Five status lamps on a small display have to shine from a circuit board to its front window. Measure x and y from the middle lamp, and z from the display's front face, positive outward (mm).
- Lamps: x 0, ±12, ±24 on the board, whose surface is at z −9. Keep 2 clear above the board there.
- The board is 1.6 thick and screwed against posts on the back of the face, the nearest two at x ±31, y +0.5.
- Face: 2.4 thick, with a 4.7 round hole at each lamp. The window's back is at z −1.
- The part has no fixing of its own in the face or the board, and must not rattle or fall out.
- Room behind the face: x ±28, y −9 to +5.
- Indoor use, 30 °C room, no load but its own weight.
- 3,000 a year.

Five loose light pipes would mean five small things to place, so I join them in one moulding of clear polycarbonate from a polished mould. A bar 54.4 × 6.4 × 2 mm lies against the back of the face.

In front, five 4.4 mm studs enter the holes with 0.15 mm all round and end 0.1 mm short of the window. Behind, five 3.4 mm stubs reach down to 2 mm above the board and pick up the light.

Two 2.6 mm legs at x ±18, between lamps, stand on the board. Bar and legs are together 6.8 mm high, 0.2 mm more than the gap that the posts set between face and board. At exactly 6.6 mm nothing would press on the part: with posts and part each 0.05 mm off, it could have 0.1 mm of play and rattle. The 4.8 mm legs leave 0.1 to 0.3 mm of squeeze, which board and face take up by bending, and closing the display clamps the part without glue or screws. Studs, stubs and legs all taper 1° away from the bar and leave the mould straight. The price of one piece is that the bar leaks a little light from lamp to lamp.

CAD program (CadQuery, mm):

```python
"""Light guide."""

import cadquery as cq

WALL = 2.4
WINDOW_T = 1
LAMPS, LAMP_D = [(12 * k, 30.5) for k in range(-2, 3)], 4.4
POD_BOARD_Z = -9
SQUEEZE = 0.2  # the legs' extra length, so that board and face clamp the part

lamp_points = [(x, 0) for x, _ in LAMPS]
bar_bottom = -WALL - 2

result = (
    cq.Workplane("XY", origin=(0, 0, bar_bottom))
    .box(LAMPS[-1][0] * 2 + LAMP_D + 2, 6.4, 2, centered=(True, True, False))
    .faces("<Z")
    .workplane(origin=(0, 0, 0))
    .tag("underside")
    .pushPoints(lamp_points)
    .circle((LAMP_D - 1) / 2)
    .extrude(bar_bottom - (POD_BOARD_Z + 2), taper=1)
    # legs stand on the board
    .workplaneFromTagged("underside")
    .pushPoints([(-18, 0), (18, 0)])
    .circle(2.6 / 2)
    .extrude(bar_bottom - POD_BOARD_Z + SQUEEZE, taper=1)
    .faces(">Z")
    .workplane(origin=(0, 0, 0))
    .pushPoints(lamp_points)
    .circle(LAMP_D / 2)
    .extrude(WALL - WINDOW_T - 0.1, taper=1)
)
```
